- This ring stops a valve's rotor at both ends of a 60° turn and houses its rear bearing and seal. It is clamped between a body and a spacer ring, both 40 mm round and 8 mm apart.
- Datum: the body's rear face. Angles run anticlockwise from the front.
- Stop pin: 2.5 mm, radial, fixed in the rotor. Its axis is 1.6 mm behind the datum, its tip at 14.5 mm radius. It swings from 240° to 180°.
- The 21 mm rotor head turns inside.
- Bearing ring: 22.96 mm outside, 4.0 to 5.5 mm behind the datum. Lip seal: 23.2 mm when free, from 5.5 to 8.0 mm, entering from the rear.
- On 15.5 mm radius, M4 screws pass at 30°, 150° and 270°, and 3 mm dowels at 90° and 330°.
- Load: 150 N at 39.7 mm radius, against either stop.
- 4 to 80 °C, with solvent leaks at the rear.
- 3,000 a year.

The handle's push gives 150 × 39.7 = 6.0 N m. The pin meets this ring between 11.5 and 14.5 mm radius, so it presses with 6,000 / 13 = 460 N.

The stops are the two straight ends of a milled window. Each is set back by half the pin's diameter, so the pin lies along it at the full 60°. The 1.6 mm corners suit a cutter and start at 15.4 mm radius, beyond the pin's tip. The line contact will still dent the steel: 460 N over 3 mm under a 2.5 mm pin gives a peak of about 2,100 MPa, and 303 yields at about 240 MPa. The dent widens until the pressure falls to some 600 MPa, at 460 / (3 × 600) = 0.26 mm wide and 0.26² / (8 × 1.25) = 0.007 mm deep. At 13 mm radius that is 0.03° of the turn, so the stops hold.

The window is 3.5 mm deep. That clears the pin by 0.65 mm and ends 0.5 mm before the bearing ring, which therefore sits in an unbroken 23 mm bore. A lead-in of 23.6 mm at the rear takes the seal's lip without cutting it.

The dowel holes are 3.03 mm and the screw holes 4.5 mm, so the dowels carry the torque. The ring is turned from 303 stainless, milled, reamed and blackened.

The part in CadQuery (millimetres):

```python
"""Stop ring."""

from math import asin, cos, degrees, radians, sin
import cadquery as cq

STROKE = 60
EDGE, LEAD_IN = 0.3, 0.8  # a broken edge; the length of a lead-in that is as deep
VALVE_D = 40
STOP_RING_L = 8
BOLT_R = 15.5
SCREW_ANGLES = (30, 150, 270)
SCREW_HOLE_D = 4.5
DOWEL_ANGLES = (90, 330)
DOWEL_D = 3
DOWEL_PLAY = 0.03
STOP_BORE_D = 23
WINDOW_ANGLE, WINDOW_R, WINDOW_DEPTH, WINDOW_CORNER = 210, 17, 3.5, 1.6
ROTOR_PIN_D = 2.5


def polar(radius, angle):
    return radius * cos(radians(angle)), radius * sin(radians(angle))


def around(radius, angles):
    return [polar(radius, angle) for angle in angles]


def ring(outside, bore, length, edge=0):
    part = cq.Workplane("XY").circle(outside / 2).circle(bore / 2).extrude(-length)
    if edge:
        part = part.faces("|Z").edges(cq.selectors.RadiusNthSelector(-1)).chamfer(edge)
    return part


def window():
    """The room that the rotor pin sweeps; its two straight ends are the stops."""
    apex = -ROTOR_PIN_D / 2 / sin(radians(STROKE / 2))
    x, y = polar(WINDOW_R, STROKE / 2 + degrees(asin(ROTOR_PIN_D / 2 / WINDOW_R)))
    return (
        cq.Workplane("XY")
        .moveTo(apex, 0)
        .lineTo(x, -y)
        .threePointArc((WINDOW_R, 0), (x, y))
        .close()
        .extrude(-WINDOW_DEPTH)
        .edges("|Z")
        .edges(">X")
        .fillet(WINDOW_CORNER)
        .rotate((0, 0, 0), (0, 0, 1), WINDOW_ANGLE)
    )


# leads the lip seal in
lead_in = cq.Workplane(
    obj=cq.Solid.makeCone(STOP_BORE_D / 2 + EDGE, STOP_BORE_D / 2, LEAD_IN, pnt=cq.Vector(0, 0, -STOP_RING_L))
)

stop = (
    ring(VALVE_D, STOP_BORE_D, STOP_RING_L, EDGE)
    .cut(lead_in)
    .cut(window())
    .pushPoints(around(BOLT_R, SCREW_ANGLES))
    .hole(SCREW_HOLE_D)
    .pushPoints(around(BOLT_R, DOWEL_ANGLES))
    .hole(DOWEL_D + DOWEL_PLAY)
)

result = stop
```
